A drone's folding arm is held open by a sleeve that is screwed over the joint by hand, often with wet gloves. Distances are from the joint face, outward along the arm.

1. Frame side: a half-round tongue that ends at 40. Its outside is a cone, 48.8 mm across at 22 and 45.6 at 40.
2. Arm side: the other half, with a round land 48.9 across from 10 to 18, a waist 45 across from 21 to 41, a relief 41 across from there to 46, and an M45 × 3 thread from 46 to 60.
3. From 60 on the arm is a 40 mm tube, along which the sleeve must slide clear of the tongue and stay captive.
4. Nothing may stand nearer to the joint than 9.
5. Full thrust bends the joint by 110 N m. The sleeve must stay tight under vibration and take up wear.
6. Yearly need: 8,000.

Grip, wedge and thread all share one axis, so I start from an extruded 6063 profile with twelve flutes, 1.5 mm deep. The grip then costs no machining. Each 58 mm length is sawn, bored, threaded and anodised.

Screwed home, the sleeve begins at 12. Its mouth is parallel at 49 mm and slides on the land. From 21 to 40 it narrows to 45.6 to match the tongue's cone, which it wedges against the arm's half. The cone's half angle is 5.1°, below the friction angle of aluminium on aluminium, so it holds, and the thread pulls it free again. No shoulder stops it: 3 mm more travel takes up 0.27 mm of radius.

Twelve millimetres of M45 × 3 give four turns. After about five turns the sleeve leaves the thread and slides back on a 40.6 mm tail bore. The outside is 57 mm, which leaves 2.5 mm of wall under a flute at the mouth. The last 17 mm taper to 45.

The model, in CadQuery:

```python
"""Lock sleeve. Z runs outward along the arm from the sleeve's mouth, which stands 12 from the joint face when screwed home."""

import cadquery as cq

TUBE_D = 40
TUBE_START = 60
TONGUE_L = 40
SLEEVE_START, SLEEVE_L, SLEEVE_D, SLEEVE_TAIL_D, SLEEVE_TAPER = 12, 58, 57, 45, 17
SLEEVE_FLUTES, FLUTE_R, FLUTE_DEPTH = 12, 5, 1.5
THREAD_D = 45
THREAD_START = 46
SLEEVE_THREAD_END, TAKE_UP = 58, 3  # nothing but the tongue stops the sleeve, which can be drawn so much further as it wears
LAND = (10, 18)
LOCK_D = 49
CONE_TIP_D = 45.6
CONE_START = LAND[1] + TAKE_UP


def turn(corners):
    """Revolves a half section: corners are (radius, place along the axis)."""
    return cq.Workplane("XZ").polyline(corners).close().revolve(360, (0, 0, 0), (0, 1, 0))


def sleeve_blank():
    """The extruded profile that the sleeve is cut from."""
    flutes = (
        cq.Workplane("XY")
        .polarArray(SLEEVE_D / 2 + FLUTE_R - FLUTE_DEPTH, 0, 360, SLEEVE_FLUTES)
        .circle(FLUTE_R)
        .extrude(SLEEVE_L)
    )
    return cq.Workplane("XY").circle(SLEEVE_D / 2).circle(TUBE_D / 2 - 1).extrude(SLEEVE_L).cut(flutes)


SLEEVE_THREAD = THREAD_START - SLEEVE_START, SLEEVE_THREAD_END - SLEEVE_START
SLEEVE_MOUTH = [(LOCK_D / 2 + 0.5, 0), (LOCK_D / 2, 0.5), (LOCK_D / 2, CONE_START - SLEEVE_START), (CONE_TIP_D / 2, TONGUE_L - SLEEVE_START), (CONE_TIP_D / 2, SLEEVE_THREAD[0])]
SLEEVE_RELIEF_END, SLEEVE_TAIL_BORE = TUBE_START - SLEEVE_START + TAKE_UP, TUBE_D + 0.6

result = (
    sleeve_blank()
    .cut(turn([(SLEEVE_D / 2 + 1, SLEEVE_L - SLEEVE_TAPER), (SLEEVE_D / 2, SLEEVE_L - SLEEVE_TAPER), (SLEEVE_TAIL_D / 2, SLEEVE_L), (SLEEVE_D / 2 + 1, SLEEVE_L)]))
    .cut(turn([(SLEEVE_D / 2 - 2, 0), (SLEEVE_D / 2 + 1, 0), (SLEEVE_D / 2 + 1, 3)]))
    .cut(turn([(0, 0), *SLEEVE_MOUTH, (THREAD_D / 2, SLEEVE_THREAD[0]), (THREAD_D / 2, SLEEVE_THREAD[1]),
               (CONE_TIP_D / 2, SLEEVE_THREAD[1]), (CONE_TIP_D / 2, SLEEVE_RELIEF_END), (SLEEVE_TAIL_BORE / 2, SLEEVE_RELIEF_END), (SLEEVE_TAIL_BORE / 2, SLEEVE_L), (0, SLEEVE_L)]))
)
```
